A vibrating plate hangs behind a screed blade on two brackets, and this is the horizontal member of each. It is welded to an upright back plate, whose rear face is the datum. Two rubber mounts pass through it, 87.4 and 222.4 mm behind the datum; each has a 19 mm neck made for 5 mm plate, between rubber rings 28 mm across. Two upright 5 mm webs stand on it lengthwise, 38 mm apart, and stiffen it. Each mount brings up to 250 N from weight and vibration at 50 Hz. Concrete splashes everything, and the yearly need is 400.

The rubber mounts fix the thickness: their necks fill a 5 mm plate. I laser cut the piece from 5 mm S235 and weld it into the bracket, which is then powder coated.

Width follows from the webs. They measure 48 mm over their outer faces, so 58 mm leaves a 5 mm ledge on each side for the weld. The two 19 mm holes fit the necks, and the 28 mm rings bear on 4.5 mm of steel around them. The piece is 243.4 mm long, 21 mm past the outer mount, so the whole ring is supported.

It could not work alone. The mounts give 250 × (87.4 + 222.4) = 77 N m at the back plate, which on a bare 58 × 5 mm strip is about 320 MPa. With the webs carrying that moment, the sole only spans the 38 mm between them.

The model, in FreeCAD:

```python
"""Hanger sole."""

import FreeCAD as App
import Part
from FreeCAD import Vector

LUG = 5
PAD = 8
BUSH_FLANGE = 1
END_PLAY = 0.8
MAST_Y = -615
FOOT_W = 32
FOOT_GAP = FOOT_W + 2 * BUSH_FLANGE + END_PLAY
CHANNEL_BACK = MAST_Y + FOOT_GAP / 2 + PAD
HANGER_ARM_W = 58
HANGER_TIP = -846
HANGER_Y = CHANNEL_BACK - PAD
MOUNT_NECK_D = 19
MOUNT_YS = (-825, -690)

HANGER_L = HANGER_Y - LUG - HANGER_TIP

sole = Part.makeBox(HANGER_ARM_W, HANGER_L, LUG, Vector(-HANGER_ARM_W / 2, -HANGER_L, 0))
tip_corners = [
    e for e in sole.Edges
    if abs(e.CenterOfMass.z - LUG / 2) < 0.001 and abs(e.CenterOfMass.y + HANGER_L) < 0.001
]
sole = sole.makeFillet(4, tip_corners)
for y in MOUNT_YS:
    sole = sole.cut(Part.makeCylinder(MOUNT_NECK_D / 2, LUG + 2, Vector(0, y - HANGER_Y + LUG, -1)))

result = sole
Part.show(result)
```
